Thumb key for a toy's remote control. Four stand round the centre of a pad, turned by 90 degrees. Datum: the pad's centre at the remote's seam; x outward through the key, z up, mm.

- Opening in the front: x 4.7 to 12.4, 8.7 wide, outer end round; outer face at z 7.8, inner face at z 3.4. The key may not fall out through it.
- A silicone dome at x 8.4 pushes up on the key at z 2.4, with 1.4 N at most.
- Stroke 1.05; the dome may not take a hard thumb.
- Circuit board: top at z -0.4, reachable through slots in the silicone, 2.9 x 1.7, at (7.8, ±4.2), long side along x.
- The direction must be readable by touch and sight.
- Eight a remote, 400,000 a year.

A child will lean on this key, so its stop matters more than its spring. Two feet, 2.4 x 1.2 mm, end at z 0.65, just above the silicone's slots. Pressed, they pass through these and meet the board after 1.05 mm, and the dome is spared.

The key fills its opening with 0.2 mm of play all round. Its top is at z 9, so fully pressed it still stands 0.15 mm above the face and the thumb can drive it home, though a soft thumb, wider than the key, then touches the opening's edge.

A flange, 1 mm thick and 0.7 mm wide, keeps it from coming out. I leave the flange off the inner end: there, flanges of keys set at 90 degrees would overlap.

It is moulded in ABS and hollow from below, with walls of about 1 mm and a 1.5 mm top, so the walls don't draw sinks in the face. A 2.5 mm post in the hollow reaches down to the dome. An arrowhead, sunk 0.3 mm into the top, shows the direction. The post is thicker than the 1.2 mm of top left over it and will draw a shallow sink, but wholly within the arrowhead's floor, where it shows little.

CAD program (CadQuery, mm):

```python
"""Arrow key."""

import cadquery as cq

DRAFT = 0.6
WALL = 1.5
BOARD_T = 1
CEILING_Z = 3.4
KEY_FROM, KEY_TO, KEY_W, KEY_TOP, KEY_AT = 4.9, 12.2, 8.3, 9, 8.4
KEY_TRAVEL = 1.05
FLANGE_T = 1
FLANGE_W = 0.7
KEY_Z = CEILING_Z - FLANGE_T
FOOT_D = 1.2
FOOT_L = 2.4
ARROW_FEET = [(7.8, -4.2), (7.8, 4.2)]
REMOTE_BOARD_Z = -1.4
MAT_Z = REMOTE_BOARD_Z + BOARD_T


def arrow_outline(more, start=KEY_FROM, r=0.9):
    """An arrow key seen from above, larger by more; it points along +X from the middle of its pad."""
    w = KEY_W / 2 + more
    x0, x1 = start - more, KEY_TO - KEY_W / 2
    return (
        cq.Workplane("XY", origin=(0, 0, KEY_Z))
        .moveTo(x1, -w)
        .threePointArc((x1 + w, 0), (x1, w))
        .lineTo(x0 + r, w)
        .tangentArcPoint((-r, -r))
        .lineTo(x0, r - w)
        .tangentArcPoint((r, -r))
        .close()
    )


def make_arrow_key():
    key = arrow_outline(0).extrude(KEY_TOP - KEY_Z, taper=DRAFT).faces(">Z").edges().fillet(0.8)
    flange = arrow_outline(FLANGE_W, KEY_FROM + 2.1, 0.4).extrude(FLANGE_T)

    tail, tip = KEY_FROM + 1.4, KEY_TO - 0.7
    arrow = (
        cq.Sketch()
        .polygon([(tail, -2.9), (tip, 0), (tail, 2.9), (tail, -2.9)])
        .vertices()
        .fillet(0.45)
    )
    mark = cq.Workplane("XY", origin=(0, 0, KEY_TOP)).placeSketch(arrow).extrude(-0.3, taper=30)

    hollow = arrow_outline(-1.05, r=0.4).extrude(KEY_TOP - WALL - KEY_Z, taper=DRAFT)
    post = (
        cq.Workplane("XY", origin=(KEY_AT, 0, KEY_TOP - WALL))
        .circle(2.5 / 2)
        .extrude(KEY_Z - (KEY_TOP - WALL), taper=DRAFT)
    )
    feet = (
        cq.Workplane("XY", origin=(0, 0, KEY_Z))
        .pushPoints(ARROW_FEET)
        .slot2D(FOOT_L, FOOT_D)
        .extrude(MAT_Z + KEY_TRAVEL - KEY_Z)
    )
    return key.union(flange).cut(mark).cut(hollow).union(post).union(feet)


result = make_arrow_key()
```
